The last gear of a small servo drives a wheel or horn through a standard 25-tooth, 5.9 mm spline with an M3 centre screw, and must carry 1.51 N m at stall and 0.5 N m steadily, plus 10 N from a wheel centred 5 mm beyond its end. Heights are from its underside: a steel pinion of 10 teeth, module 0.6, shift +0.4, stands 11.5 mm away and drives it at 2.8:1 over heights 0 to 5.3; a 5 x 11 x 3 mm bearing supports it from 0 to 3 and a 6 x 10 x 2.5 mm one from 8.8 to 11.3, and the horn fits between 13 and 16.3. On the pinion's axis a 15.6 mm wheel turns at 5.3 to 8.3, and the case leaves 18.1 mm across for the gear. It works greased, and 50,000 are made a year.

One piece of free-cutting brass avoids a joint between gear and shaft at 1.51 N m. It is turned from bar and tapped, the spline is cut, and the 28 teeth are hobbed.

The gear is 17.7 mm across with a 5 mm face. Its underside is recessed for the 11 mm bearing, which puts the support almost level with the teeth and still leaves a 2.0 mm rim below their roots. Above, a 6.8 mm shoulder clears the neighbouring wheel by 11.5 - 7.8 - 3.4 = 0.3 mm.

The upper journal is 5.99 mm, a slip fit. The 5.9 mm spline passes through the same bearing, so the bearing slides on over it. The 5 mm neck, bored for M3, is the weakest section of the shaft: 1,510 / 21.4 mm³ = 71 MPa in shear at stall, to which the wheel's 10 N, 10 mm from the neck's foot, adds 100 / 10.7 mm³ = 9 MPa in bending.

The model, in FreeCAD:

```python
"""Output gear."""

import math
import FreeCAD as App
import Part
from FreeCAD import Vector

LAST_MESH = (0.6, 10, 28, 0.4, -0.22)
PRESSURE_ANGLE, THINNING, TOOTH_CHAMFER = 20, 0.03, 0.1  # 0.06 of backlash lets the centres close by 0.08
OUTPUT_WHEEL_D = 17.7
OUTPUT_FACE = 5
END_PLAY = 0.1
SPLINE_D, SPLINE_TEETH, SPLINE_L, OUTPUT_L, NECK_D = 5.9, 25, 3.3, 16.3, 5
SPLINE_ROOT_D, SPLINE_ROOT_W, SPLINE_V = 5.3, 0.06, 90
SPLINE_CHAMFER, SPLINE_FOOT_CHAMFER, HORN_SCREW_D, HORN_SINK_D = 0.4, 0.15, 3, 3.6
HORN_THREAD_L, HORN_DRILL_D, HORN_DRILL_L = 6, 2.5, 8.5
UPPER_BEARING, LOWER_BEARING = (6, 10, 2.5), (5, 11, 3)  # open MR106 and 618/5: bore, outside, width
BEARING_PRESS = 0.006
JOURNAL_SLIP = 0.01
SHOULDER_D, SHOULDER_H, RING_RELIEF = 6.8, 8.7, 0.1
LOWER_RELIEF_D = 9.6
SEAT_CHAMFER = 0.2


def half_section(*points):
    """A turned piece's outline as (diameter, z), to be revolved about z."""
    corners = [Vector(d / 2, 0, z) for d, z in points]
    return Part.Face(Part.makePolygon(corners + corners[:1]))


def tooth_flank(module, count, shift, tip_d, thinning=THINNING, steps=2):
    """The root radius, and one involute flank from the root fillet to the tip as (radius, degrees from the tooth's middle)."""
    a = math.radians(PRESSURE_ANGLE)
    pitch = module * count / 2
    base, root = pitch * math.cos(a), pitch - module * (1.25 - shift)
    at_base = (module * (math.pi / 2 + 2 * shift * math.tan(a)) - thinning) / (2 * pitch) + math.tan(a) - a
    low = max(root + 0.45 * module, base)
    radii = [low + (tip_d / 2 - low) * k / steps for k in range(steps + 1)]
    return root, [(r, math.degrees(at_base - math.tan(math.acos(base / r)) + math.acos(base / r))) for r in radii]


def polar(r, degrees, z=0):
    return Vector(r * math.cos(math.radians(degrees)), r * math.sin(math.radians(degrees)), z)


def teeth(module, count, shift, tip_d, thinning=THINNING):
    """A toothed outline, with a tooth on +x."""
    (root, flank), step = tooth_flank(module, count, shift, tip_d, thinning), 360 / count
    edges = []
    for middle in (k * step for k in range(count)):
        rising, falling = ([polar(r, middle + side * half) for r, half in flank] for side in (-1, 1))
        edges += [
            Part.Arc(*rising).toShape(),
            Part.Arc(rising[-1], polar(tip_d / 2, middle), falling[-1]).toShape(),
            Part.Arc(*reversed(falling)).toShape(),
            Part.Arc(falling[0], polar(root, middle + step / 2), polar(flank[0][0], middle + step - flank[0][1])).toShape(),
        ]
    return Part.Face(Part.Wire(edges))


def wheel_of(mesh):
    return mesh[0], mesh[2], mesh[4]


def tooth_gaps(form, tip_d, height):
    """What the hob takes from a blank of diameter tip_d."""
    wheel = teeth(*form, tip_d + 0.02).extrude(Vector(0, 0, height))
    return Part.makeCylinder(tip_d / 2 + 0.5, height).cut(wheel)


def spline_outline(tip_d, z):
    """The corners of the serration, with the straight flanks of each V run out to tip_d."""
    lean, root, half = math.radians(SPLINE_V / 2), SPLINE_ROOT_D / 2, SPLINE_ROOT_W / 2
    along = root * math.cos(lean) + half * math.sin(lean)
    flank = math.sqrt(along ** 2 + (tip_d / 2) ** 2 - root ** 2 - half ** 2) - along
    at_root, at_tip = math.degrees(half / root), math.degrees(math.asin((half + flank * math.sin(lean)) / (tip_d / 2)))
    gap = [(tip_d / 2, -at_tip), (root, -at_root), (root, at_root), (tip_d / 2, at_tip)]
    return [polar(r, 360 * k / SPLINE_TEETH + turn, z) for k in range(SPLINE_TEETH) for r, turn in gap]


c, s = TOOTH_CHAMFER, SEAT_CHAMFER
journal_d, journal_top = UPPER_BEARING[0] - JOURNAL_SLIP, SHOULDER_H + END_PLAY + UPPER_BEARING[2]
seat_d, seat_l = LOWER_BEARING[1] - BEARING_PRESS, LOWER_BEARING[2]
spline_z, sink = OUTPUT_L - SPLINE_L, (HORN_SINK_D - HORN_SCREW_D) / 2
drill_z = OUTPUT_L - HORN_DRILL_L

section = half_section(
    (0, seat_l + 2 * RING_RELIEF), (LOWER_RELIEF_D, seat_l + 2 * RING_RELIEF), (LOWER_RELIEF_D, seat_l), (seat_d, seat_l), (seat_d, s), (seat_d + 2 * s, 0),
    (OUTPUT_WHEEL_D - 2 * c, 0), (OUTPUT_WHEEL_D, c), (OUTPUT_WHEEL_D, OUTPUT_FACE - c), (OUTPUT_WHEEL_D - 2 * c, OUTPUT_FACE),
    (SHOULDER_D, OUTPUT_FACE), (SHOULDER_D, SHOULDER_H), (journal_d, SHOULDER_H), (journal_d, journal_top - s), (journal_d - 2 * s, journal_top),
    (NECK_D, journal_top), (NECK_D, spline_z), (SPLINE_D - 2 * SPLINE_FOOT_CHAMFER, spline_z), (SPLINE_D, spline_z + SPLINE_FOOT_CHAMFER),
    (SPLINE_D, OUTPUT_L - SPLINE_CHAMFER), (SPLINE_D - 2 * SPLINE_CHAMFER, OUTPUT_L),
    (HORN_SINK_D, OUTPUT_L), (HORN_SCREW_D, OUTPUT_L - sink), (HORN_SCREW_D, OUTPUT_L - HORN_THREAD_L), (HORN_DRILL_D, OUTPUT_L - HORN_THREAD_L),
    (HORN_DRILL_D, drill_z), (0, drill_z - 0.3 * HORN_DRILL_D))
# the fourth spline gap lines up with a tooth gap, so the seam of the revolved faces splits no tooth
section.rotate(Vector(0, 0, 0), Vector(0, 0, 1), 4 * 360 / SPLINE_TEETH)
gear = section.revolve(Vector(0, 0, 0), Vector(0, 0, 1), 360)

gear = gear.cut(tooth_gaps(wheel_of(LAST_MESH), OUTPUT_WHEEL_D, OUTPUT_FACE))

corners = spline_outline(UPPER_BEARING[0], spline_z)
spline = Part.Face(Part.makePolygon(corners + corners[:1])).extrude(Vector(0, 0, SPLINE_L))
gear = gear.cut(Part.makeCylinder(SPLINE_D, SPLINE_L, Vector(0, 0, spline_z)).cut(spline))

result = gear
Part.show(result)
```
